- Packs out the side panel of a chest so that a drawer slide can be screwed on level with the corner posts.
- Datum: the plane of the posts' inner faces, and the rear edge of the front post.
- The posts leave 400 mm between them, front to back.
- The side panel is 18 mm MDF, its face 32 mm behind the datum plane. It may be recessed by up to 5 mm to locate this part.
- The slide is 35 mm high and lies on the datum plane. Its screws are 4 mm, with 12.8 mm in the wood, at 40, 200 and 360 mm from the front post.
- Worst load, a child climbing on the open drawer: 230 N down, with a tilting moment of 104 N m about the middle.
- The same part must serve both sides of the chest.
- 9,000 a year, indoors.

At 9,000 a year this should be a stick of planed pine, sawn to length and drilled, with no finish because it is hidden. It is 398.8 mm long, which leaves 0.6 mm at each post.

The 36 mm thickness fills the 32 mm gap and sits 4 mm into a housing in the panel, where it is glued. The housing's shoulder then carries the load. The tilting moment presses on it with 6 x 104,000 / (4 x 399²) = 1.0 N/mm², and the weight adds about 0.15, which is light for MDF.

The 45 mm height leaves 5 mm above and below the slide. Three 2.8 mm pilots, 15 mm deep, take the slide's screws. They lie at the middle and 160 mm to each side, so the batten fits either way round and there are no left and right versions.

CAD program (CadQuery, mm):

```python
"""Slide batten. x runs along it, and z from the glued face toward the slide.

The origin is the middle of the glued face: 200 mm from the front post, and 36 mm behind the posts' inner faces.
"""

import cadquery as cq

TOP_W = 900
PROUD = 3
TOP_D = 530
POST_W = 55
POST_D = 62
BOARD = 18  # thickness of the side panel
PLAY = 0.6
HOUSING = 4  # depth of housings
SIDE_LIP = 5
BATTEN_H = 45
CABINET_HOLES = (37, 197, 357)
PILOT = 2.8
PILOT_DEPTH = 15
HALF_W, HALF_D = TOP_W / 2 - PROUD, TOP_D / 2 - PROUD
OPEN_W = 2 * (HALF_W - POST_W)
SIDE_X = HALF_W - SIDE_LIP - BOARD / 2
GROOVE_X = SIDE_X - OPEN_W / 2
BATTEN_L, BATTEN_T = 2 * (HALF_D - POST_D - PLAY), GROOVE_X - BOARD / 2 + HOUSING
SLIDE_Y = -CABINET_HOLES[1]

result = (
    cq.Workplane("XY")
    .box(BATTEN_L, BATTEN_H, BATTEN_T, centered=(True, True, False))
    .faces(">Z")
    .workplane(origin=(0, 0, BATTEN_T))
    .pushPoints([(SLIDE_Y + x, 0) for x in CABINET_HOLES])
    .hole(PILOT, PILOT_DEPTH)
)
```
